To sense position, a micro servo needs a moving contact that joins two printed strips on its circuit board. It mounts under a plastic slider on two 0.5 mm pegs, 1.2 mm apart across the travel; the mounting face is the datum. The strips' surface lies 0.935 mm below it. Each strip is 1.2 mm wide and 10.9 mm long, centred 0.75 mm to either side of the pegs' middle. At mid-stroke the strips' own middle is 3.25 mm from the pegs along the travel, and the slider's end is 3.75 mm from them on that side. The slider moves 10.1 mm, may wander 0.28 mm sideways and may ride 0.05 mm high. Contact must never break, yet the printed ink must not wear through. 200,000 a year are required.

Light, steady pressure calls for long, thin springs, so this is stamped from 0.08 mm phosphor bronze strip and plated with gold for a clean contact.

Four fingers, two for each strip, slope down at 18° from a flat root with two 0.52 mm holes. If one finger lifts on a speck, its twin still touches. A pair is 0.58 mm wide, which leaves 0.31 mm of strip on both sides against the 0.28 mm of wander.

Each finger is 0.24 mm wide and touches 2.75 mm from its root. The shape is drawn as it sits; before fitting, the fingers are bent 5.5° further, which presses each heel down with about 40 mN and still about 32 mN when the slider rides high. The stress is 0.04 x 2.75 / 0.000256, about 430 MPa, so the strip must be spring temper.

The heels are rounded to 0.43 mm where they touch and the tips turn up 30°, so they glide both ways. The tips end inside the slider's length and never reach the end wall.

The part in CadQuery (millimetres):

```python
"""Wiper. The root lies on z = 0 with the peg holes on the Y axis, and its top, at z = 0.08, meets the slider's mounting face; four fingers slope down toward +X, two for each strip."""

import math
import cadquery as cq

STRIP_T = 0.015
STRIP_OFFSET = 0.75
SCREW_Z = 2.5
FOOT_Z = (-1.55, -0.95)
PEG_D = 0.5
PEG_PITCH = 1.2
WIPER_T = 0.08
WIPER_ROOT = (-0.5, 0.5)  # about the pegs
WIPER_HOLE = PEG_D + 0.02
WIPER_ANGLE = 18
WIPER_R = 0.35
WIPER_TIP_ANGLE = 30
WIPER_TIP_L = 0.2
FINGER_W = 0.24
FINGER_GAP = 0.1
WIPER_W = 2 * (STRIP_OFFSET + FINGER_W) + FINGER_GAP
WIPER_DROP = SCREW_Z + FOOT_Z[0] - WIPER_T - STRIP_T
WIPER_ARM = (WIPER_DROP - (2 * WIPER_R + WIPER_T) * (1 - math.cos(math.radians(WIPER_ANGLE)))) / math.sin(math.radians(WIPER_ANGLE))


def knee(r):
    """Run and rise of the bend from the root to the arm, at radius r."""
    a = math.radians(WIPER_ANGLE)
    return r * math.sin(a), r * (math.cos(a) - 1)


def heel(r):
    """Run and rise of the bend from the arm to the tip, at radius r."""
    a, t = math.radians(WIPER_ANGLE), math.radians(WIPER_TIP_ANGLE)
    return r * (math.sin(a) + math.sin(t)), r * (math.cos(a) - math.cos(t))


outer_r = WIPER_R + WIPER_T
knee_x, knee_z = knee(outer_r)
heel_x, heel_z = heel(WIPER_R)

# bent strip: along the underside to the tip, then back along the top
wiper = (
    cq.Workplane("XZ")
    .moveTo(WIPER_ROOT[0], 0)
    .lineTo(WIPER_ROOT[1], 0)
    .tangentArcPoint(knee(WIPER_R))
    .polarLine(WIPER_ARM, -WIPER_ANGLE)
    .tangentArcPoint(heel(outer_r))
    .polarLine(WIPER_TIP_L, WIPER_TIP_ANGLE)
    .polarLine(WIPER_T, WIPER_TIP_ANGLE + 90)
    .polarLine(WIPER_TIP_L, WIPER_TIP_ANGLE + 180)
    .tangentArcPoint((-heel_x, -heel_z))
    .polarLine(WIPER_ARM, 180 - WIPER_ANGLE)
    .tangentArcPoint((-knee_x, -knee_z))
    .lineTo(WIPER_ROOT[0], WIPER_T)
    .close()
    .extrude(WIPER_W / 2, both=True)
)

# gaps between the fingers
gap_x = WIPER_ROOT[1] + WIPER_ARM
pair_gaps = (
    cq.Workplane("XY")
    .pushPoints([(gap_x, -STRIP_OFFSET), (gap_x, STRIP_OFFSET)])
    .rect(2 * WIPER_ARM, FINGER_GAP)
    .extrude(2 * WIPER_DROP, both=True)
)
middle_gap = (
    cq.Workplane("XY")
    .center(gap_x, 0)
    .rect(2 * WIPER_ARM, 2 * (STRIP_OFFSET - FINGER_W) - FINGER_GAP)
    .extrude(2 * WIPER_DROP, both=True)
)

peg_holes = (
    cq.Workplane("XY")
    .pushPoints([(0, -PEG_PITCH / 2), (0, PEG_PITCH / 2)])
    .circle(WIPER_HOLE / 2)
    .extrude(2 * WIPER_DROP, both=True)
)

result = wiper.cut(pair_gaps).cut(middle_gap).cut(peg_holes)
```
